When a recovery robot backs up to a disabled vehicle, two uprights under its boom make the contact. Design one upright; the same piece serves both sides.

Datum: the point where its middle line meets that of the arm which holds its top.
- Arm: 40 x 40 mm steel tube, leaving forward and upward, 62° from the vertical.
- Lower support: a 30 x 30 mm tube that meets the upright's front face 203 mm below the datum. From there it runs level, forward and outward, 39.4° from straight ahead.
- The rear face must be flat and reach at least 215 mm below the datum.
- Push: 1.2 kN forward, half of what the tracks can give, anywhere on that face.
- Rain and mud; no open tube end may collect water or cut anyone.
- 200 a year.

I use the arm's own size of tube, 40 x 40 with a 1.5 mm wall, in S235, so that the two can be mitred and welded all round. The arm leans 62° from the upright, so each end is sawn at half of that, 31°. The mitre also shuts the top.

Midway between the two supports, the push bends the upright with 1.2 kN x 203 / 4 = 61 N m. On a section of about 2.8 cm³ that is 22 MPa. The worst push comes at the lower end, 225 mm below the datum, because the lower support's tube slants. That tube then has to hold 1.2 kN x 225 / 203 = 1.33 kN. If it bears only along its length, it thrusts the upright inward with 1.33 kN x tan 39.4° = 1.09 kN, and at the mitre that makes 1.09 kN x 203 = 221 N m, or 79 MPa. This is about a third of the steel's yield strength of 235 MPa, so the wall could be thinner for strength, but it would dent sooner.

Along its middle line the piece is 225 mm long. It ends 7 mm below the lower support's tube, which leaves room for that weld. The lower end is cut square, so that a standard push-in plug closes it.

CAD program (FreeCAD, mm):

```python
"""Push post. x runs up it from the middle of its lower end, and y points forward; the brief's datum lies at x = 225."""

import math
import FreeCAD as App
import Part
from FreeCAD import Vector

STRUT_TUBE = (40, 40, 1.5)
PUSH_Z = (640, 865)
PUSH_KNEE_ANGLE = 28


def tan(angle):
    return math.tan(math.radians(angle))


def rounded_bar(w, h, radius, length):
    """A bar along x from the origin, with its four long edges rounded."""
    bar = Part.makeBox(length, w, h, Vector(0, -w / 2, -h / 2))
    return bar.makeFillet(radius, [e for e in bar.Edges if e.BoundBox.XLength > length / 2])


w, h, wall = STRUT_TUBE
radius = 1.5 * wall
length = PUSH_Z[1] - PUSH_Z[0]
mitre = -(90 - PUSH_KNEE_ANGLE) / 2  # half the turn from the post to the knee

piece = rounded_bar(w, h, radius, length + w)
piece = piece.cut(rounded_bar(w - 2 * wall, h - 2 * wall, radius - wall, length + w))

# The upper end is sawn to the mitre
waste = Part.Face(Part.makePolygon([
    Vector(length - w * tan(mitre), -w, -h),
    Vector(length + 2 * w, -w, -h),
    Vector(length + 2 * w, w, -h),
    Vector(length + w * tan(mitre), w, -h),
    Vector(length - w * tan(mitre), -w, -h),
])).extrude(Vector(0, 0, 2 * h))
piece = piece.cut(waste)

result = piece
Part.show(result)
```
